Grippers of up to 30 kg, with their centre of gravity 150 mm ahead, bolt to the last axis of a handling robot through this piece. Its front must be an ISO 9409-1-50-4-M6 face: Ø63 mm outside, a Ø31.5 mm recess, four M6 on Ø50 mm and a Ø6 mm dowel hole on the same circle. Behind it, 20 mm back, is the reducer's turning output face with a Ø20 mm centring recess 4 mm deep and eight M5 threads, 9 mm deep, on Ø47 mm; the drive peaks at 73 N m, and the load may be accelerated at 1 g. It works in a dusty hall and grippers are changed often; 200 a year.

The two screw circles, Ø47 and Ø50, nearly coincide, so they must interleave. The eight M5 screws are turned 22.5° from the tool's threads and dowel. Their counterbores then leave 1.8 mm of metal beside each M6 thread and the dowel hole. That thin web, and threads that are used often, call for steel; C45 is chosen.

At rest the payload asks 294 N × 0.17 m = 50 N m at the reducer's face, and 100 N m at 1 g. The most loaded M5 sees 4 × 100 / (8 × 0.047) = 1.1 kN, which is light work.

The M5 heads bear 8 mm below the tool face, so they stay 3 mm under it and a gripper sits flat. The tool threads are 10 mm deep. A Ø20 spigot, 3 mm long, centres the flange without touching the bottom of its recess. The piece is turned in two chuckings, then drilled, reamed and tapped.

CAD program (OpenSCAD, mm):

```openscad
// Tool flange. z runs along the last axis toward the gripper, from the wrist's bending axis at z = 0:
// the reducer's output face lies at z = 95 and the tool face at z = 115.

$fn = 96;
eps = 0.5;

FLANGE_REACH = 115;
PLAY = 0.04;  // off a spigot that slides into its H7 bore

// Reducer output
SNOUT_X = 57;
OUT_Z = 38;
OUT_CIRCLE = 47;
OUT_SCREWS = 8;

// M5 flange screws
SCREW_CLEAR = 5.5;
SCREW_SINK = 9.5;

J6_OUTPUT_X = SNOUT_X + OUT_Z;
TOOL_D = 63;
TOOL_RECESS = 31.5;
TOOL_CIRCLE = 50;
TOOL_PILOT = 20;
HEAD_Z = FLANGE_REACH - 8;  // where the screw heads bear

// Radius of a spigot that slides into its bore.
function sliding(d) = (d - PLAY) / 2;

module ring(circle, count, start = 0) {
    for (k = [0 : count - 1])
        rotate([0, 0, start + 360 * k / count])
            translate([circle / 2, 0, 0])
                children();
}

module flange_body() {
    spigot = sliding(TOOL_PILOT);
    r = TOOL_D / 2;
    recess = TOOL_RECESS / 2;
    rotate_extrude()
        polygon([
            [0, J6_OUTPUT_X - 3],
            [spigot - 0.5, J6_OUTPUT_X - 3],
            [spigot, J6_OUTPUT_X - 2.5],
            [spigot, J6_OUTPUT_X],
            [r - 0.5, J6_OUTPUT_X],
            [r, J6_OUTPUT_X + 0.5],
            [r, FLANGE_REACH - 1],
            [r - 1, FLANGE_REACH],
            [recess + 0.5, FLANGE_REACH],
            [recess, FLANGE_REACH - 0.5],
            [recess, FLANGE_REACH - 6],
            [0, FLANGE_REACH - 6]
        ]);
}

// Counterbored through hole, with the head bearing at HEAD_Z
module flange_screw() {
    translate([0, 0, HEAD_Z])
        cylinder(d = SCREW_SINK, h = FLANGE_REACH - HEAD_Z + eps);
    translate([0, 0, J6_OUTPUT_X - eps])
        cylinder(d = SCREW_CLEAR, h = FLANGE_REACH - J6_OUTPUT_X + 2 * eps);
}

// Blind thread at its nominal diameter, on a deeper core hole
module tap(d, depth, pitch) {
    r = d / 2;
    core = r - pitch / 2;
    floor_z = -depth - 3 * pitch;
    rotate_extrude()
        polygon([
            [0, floor_z - 0.36 * core], [core, floor_z], [core, -depth],
            [r, -depth], [r, eps], [0, eps]
        ]);
}

module reamed(d, depth) {
    r = d / 2;
    rotate_extrude()
        polygon([
            [0, -depth - 1 - 0.36 * r], [r - 0.1, -depth - 1], [r - 0.1, -depth],
            [r, -depth], [r, eps], [0, eps]
        ]);
}

difference() {
    flange_body();

    // Flange screws
    ring(OUT_CIRCLE, OUT_SCREWS, 22.5)
        flange_screw();

    translate([0, 0, FLANGE_REACH]) {
        // Tool screws, M6
        ring(TOOL_CIRCLE, 4, 45)
            tap(d = 6, depth = 10, pitch = 1);

        // Tool dowel
        ring(TOOL_CIRCLE, 1)
            reamed(d = 6, depth = 8);
    }
}
```
